- Carries the two swing-out handle wires of a 25 N camping pot.
- Datum: the face of the wires' lower heads, z up; distances out from the pot's wall (outside radius 83.2 mm, 1.2 mm aluminium).
- Two 4 mm wires stand upright, 24 mm apart, with axes 6.5 mm out. Each is straight from z 0 to z 32.2, between a 5.8 mm head and a bend.
- Grips and heads are already on when the wires are fitted.
- The pot's rolled rim stands 3.3 mm out from the wall between z 24.3 and z 28.8. The lid's rim, slightly smaller, lies above it.
- Each arm turns 182 degrees and must stay where it is left. Its own weight turns it with 15 N·mm when the pot lies on its side.
- Worst load: the full pot's weight, 83 mm from the wall.
- Steam, washing-up. No welding is available.
- Needed: 50,000 a year.

A tube can't be slid over wires that already have heads and grips, and it can't be welded on. So the bracket is a single progressive-die stamping in 0.91 mm stainless 304, rolled to 650 MPa yield. Each sleeve is a bow round the front of the wire, with a 2.8 mm flap folded shut behind it.

The sleeves are 32 mm long, using all of the straight leg to spread the bending load, and have 0.1 mm of play. Past the rim their backs stay 0.8 mm clear. The plate is curved to the wall and stops at 21.5 mm, below the rim.

Each flap is whole for 5 mm at both ends, where the leg bears. Between them it is slit into two leaf springs of about 16 N each. At a friction of 0.3 they hold 38 N·mm, over twice the arm's weight. The model shows the leaves as they sit, just touching the wire. To press on it they must be bent 2 degrees further in than drawn, 0.36 mm at the tip, before the flap is folded shut; made as drawn, they would not hold the arm.

Three rivet holes, two above one, are 10.5 mm apart in height. The upper rivets take about 100 N each.

The model, in OpenSCAD:

```openscad
// Bracket.

$fn = 96;
POT_FN = 720;  // for the arcs of the vessel's wall
eps = 0.01;

POT_T = 1.21;
POT_R = 82;
RIVET_HOLE = 3.2;
WIRE_D = 4;
PLATE_T = 0.91;
PLATE_H = 21.5;
PLATE_BEND = 1;
RIVET_X = 5.1;
RIVET_PAIR_Z = 16;
RIVET_LONE_Z = 5.5;
PLATE_RIVETS = [[-RIVET_X, RIVET_PAIR_Z], [RIVET_X, RIVET_PAIR_Z], [0, RIVET_LONE_Z]];
// axis from the middle and from the wall; length
SLEEVE_X = 12;
SLEEVE_OUT = 6.5;
SLEEVE_L = 32;
SLEEVE_PLAY = 0.1;  // on the wire's diameter
SLEEVE_LIP = 2.5;  // flat beside the sleeve
FLAP_W = 2.8;  // a flap is folded shut behind the ready-headed wire
// between its ends the flap is slit into leaf springs
LEAF_ROOT = 5;
LEAF_SLIT = 1.2;
LEAF_L = (SLEEVE_L - LEAF_SLIT) / 2 - LEAF_ROOT;
POT_LEAVES = [[LEAF_ROOT, 1], [SLEEVE_L - LEAF_ROOT, -1]];  // root, and the way along the sleeve
PLATE_R = POT_R + POT_T;
SLEEVE_R = (WIRE_D + SLEEVE_PLAY) / 2;
LEG_X = SLEEVE_X - SLEEVE_R - PLATE_T / 2;
PLATE_WRAP = asin((LEG_X - PLATE_T / 2 - PLATE_BEND) / (PLATE_R + PLATE_T + PLATE_BEND));

// The point at an angle in degrees on a circle.
function polar(centre, radius, angle) = centre + radius * [cos(angle), sin(angle)];

// The points of an arc from one angle to another.
function arc(centre, radius, start, end) =
    let (n = ceil($fn * abs(end - start) / 360))
    [for (i = [0:n]) polar(centre, radius, start + (end - start) * i / n)];

leg_in = LEG_X - PLATE_T / 2;
leg_out = LEG_X + PLATE_T / 2;
lip_y = SLEEVE_LIP - SLEEVE_OUT;

// half of the plate, with its bend and leg
pot = [0, PLATE_R];
plate_end = PLATE_WRAP - 90;
bend = polar(pot, PLATE_R + PLATE_T + PLATE_BEND, plate_end);
half_plate = concat(
    arc(pot, PLATE_R, -90, plate_end, $fn = POT_FN),
    arc(bend, PLATE_BEND + PLATE_T, 90 + PLATE_WRAP, 0),
    [[leg_out, lip_y - eps], [leg_in, lip_y - eps]],
    arc(bend, PLATE_BEND, 0, 90 + PLATE_WRAP),
    arc(pot, PLATE_R + PLATE_T, plate_end, -90, $fn = POT_FN)
);

module plate() {
    other_half = [for (i = [len(half_plate) - 2:-1:1]) [-half_plate[i][0], half_plate[i][1]]];
    linear_extrude(PLATE_H)
        polygon(concat(half_plate, other_half));
}

// lip, bow and side of the sleeve
side_in = SLEEVE_X + SLEEVE_R;
side_out = side_in + PLATE_T;
fold = [side_in - PLATE_BEND, SLEEVE_R - PLATE_BEND - SLEEVE_OUT];

module sleeve() {
    axis = [SLEEVE_X, -SLEEVE_OUT];
    linear_extrude(SLEEVE_L)
        polygon(concat(
            [[leg_in, lip_y]],
            arc(axis, SLEEVE_R + PLATE_T, 180, 360),
            [[side_out, fold[1]], [side_in, fold[1]]],
            arc(axis, SLEEVE_R, 360, 180),
            [[leg_out, lip_y]]
        ));
}

// the flap, whole at both ends of the sleeve
flap_x = fold[0] - FLAP_W;
flap_in = fold[1] + PLATE_BEND;
flap_out = flap_in + PLATE_T;

module flap() {
    linear_extrude(LEAF_ROOT)
        polygon(concat(
            [[side_out, fold[1] - eps]],
            arc(fold, PLATE_BEND + PLATE_T, 0, 90),
            [[flap_x, flap_out], [flap_x, flap_in]],
            arc(fold, PLATE_BEND, 90, 0),
            [[side_in, fold[1] - eps]]
        ));
}

lean = SLEEVE_PLAY / 2;  // of a leaf's tip, onto the wire

module leaf(root, way) {
    tip = root + way * LEAF_L;
    translate([flap_x, 0, 0])
        rotate([90, 0, 90])
            linear_extrude(FLAP_W)
                polygon([
                    [flap_in, root - way * eps],
                    [flap_out, root - way * eps],
                    [flap_out, root],
                    [flap_out - lean, tip],
                    [flap_in - lean, tip],
                    [flap_in, root]
                ]);
}

module bracket() {
    difference() {
        union() {
            plate();
            for (side = [0, 1])
                mirror([side, 0, 0]) {
                    sleeve();
                    for (start = [0, SLEEVE_L - LEAF_ROOT])
                        translate([0, 0, start])
                            flap();
                    for (l = POT_LEAVES)
                        leaf(l[0], l[1]);
                }
        }

        // rivet holes, square to the vessel's wall
        for (r = PLATE_RIVETS)
            translate([0, PLATE_R, r[1]])
                rotate([0, 0, asin(r[0] / PLATE_R)])
                    translate([0, -PLATE_R, 0])
                        rotate([90, 0, 0])
                            cylinder(h = 4 * PLATE_T, d = RIVET_HOLE, center = true);
    }
}

bracket();
```
